On each side of a machine's top frame a flat steel sill, 290 mm wide and 50 mm thick, spans two columns 1,200 mm apart. A robot hangs from the frame between them, and its 1 kN working force bends each sill with 500 N at mid-span. Stiffen the sill from above.

Datum: the column's axis and the sill's top. Screw heads reach 57 mm outward from the axis; the sill ends at 155 mm. You have 130 mm of height. Two members of the same section as yours will cross at the front and rear, with their outer faces 130 mm beyond the column axes. Yours must join them at the corners into a closed rim, all welded. Quantity: four a year.

Height does most here, so I stand a rectangular tube on edge: 60 × 130 mm with a 6 mm wall, in S235, welded along the sill. The sill alone has 290 × 50³ / 12 = 3.0 million mm⁴. With the tube acting as one section with it, that becomes about 22 million. Under 500 N at mid-span the sag falls from 0.028 mm to about 0.004 mm.

A 60 mm width fits between the screw heads and the sill's edge. Placed from 60 to 120 mm, it clears the heads by 3 mm and leaves 35 mm outside for the weld.

Both ends are sawn at 45°, so the rim closes at its corners with no open tube ends. The long side is 1,200 + 2 × 130 = 1,460 mm and the short side 1,340 mm. Sawing is the only shaping step.

The part in build123d (millimetres):

```python
"""Crown side beam, drawn with its length along z, its height along y and its long side outward at +x.

The origin is on the tube's middle line at one mitred end: 90 mm outward from the column's axis,
100 mm beyond it along the sill, and 65 mm above the sill's top.
"""

import math
from build123d import *

DECK_Z = 330
BEAM_H, BEAM_WALL = 150, 10
CORNER_W, CORNER_AT = 220, (760, 620)
SIDE_BEAM_W = 120
CROSS_BEAM_W = 100
SIDE_BEAM_L = 2 * CORNER_AT[1] - CORNER_W
SIDE_BEAM_X = CORNER_AT[0] + 30
CROSS_BEAM_L = 2 * SIDE_BEAM_X - SIDE_BEAM_W
BRACE_W, BRACE_ANGLE, BRACE_RUN = 60, 37, 220
BRACE_L = BRACE_RUN / math.cos(math.radians(BRACE_ANGLE))
COLUMN_W = 200
COLUMN_WALL = 8
FLANGE_T = 20
CROWN_Z, FRAME_H = 2870, 3000
SILL_T = 50
SPACER_H = 58
COLUMN_TOP = CROWN_Z - SILL_T - SPACER_H
COLUMN_L = COLUMN_TOP - DECK_Z - 2 * FLANGE_T
CROWN_X, CROWN_Y, CROWN_BEAM_W, CROWN_BEAM_WALL = 860, 730, 60, 6
MULLION, MULLION_PLATE = (100, 40, 6), (70, 150, 10)
MULLION_Z = DECK_Z + MULLION_PLATE[2]
MULLION_L = CROWN_Z - SILL_T - MULLION_PLATE[2] - MULLION_Z
POST = (100, 200)
POST_WALL = 8
POST_L = 1500


def tube_section(width, depth, wall):
    with BuildSketch() as section:
        RectangleRounded(width, depth, 2 * wall)
        RectangleRounded(width - 2 * wall, depth - 2 * wall, wall, mode=Mode.SUBTRACT)
    return section.sketch


TUBES = {"corner box": (CORNER_W, CORNER_W, BEAM_WALL, BEAM_H, 0, 0),
         "side beam": (SIDE_BEAM_W, BEAM_H, BEAM_WALL, SIDE_BEAM_L, 0, 0),
         "cross beam": (CROSS_BEAM_W, BEAM_H, BEAM_WALL, CROSS_BEAM_L, 0, 0),
         "brace": (BRACE_W, BEAM_H, BEAM_WALL, BRACE_L, BRACE_ANGLE - 90, BRACE_ANGLE),
         "column": (COLUMN_W, COLUMN_W, COLUMN_WALL, COLUMN_L, 0, 0),
         "crown beam": (CROWN_BEAM_W, FRAME_H - CROWN_Z, CROWN_BEAM_WALL, 2 * CROWN_X - CROWN_BEAM_W, -45, 45),
         "crown side beam": (CROWN_BEAM_W, FRAME_H - CROWN_Z, CROWN_BEAM_WALL, 2 * CROWN_Y - CROWN_BEAM_W, -45, 45),
         "post": (*POST, POST_WALL, POST_L, 0, 0),
         "mullion": (*MULLION, MULLION_L, 0, 0)}
name = "crown side beam"

width, depth, wall, length, start, end = TUBES[name]
with BuildPart() as tube:
    extrude(Pos(0, 0, -width) * tube_section(width, depth, wall), length + 2 * width)
    split(bisect_by=Plane((0, 0, 0), z_dir=(-math.tan(math.radians(start)), 0, 1)), keep=Keep.TOP)
    split(bisect_by=Plane((0, 0, length), z_dir=(-math.tan(math.radians(end)), 0, 1)), keep=Keep.BOTTOM)

result = tube.part
```
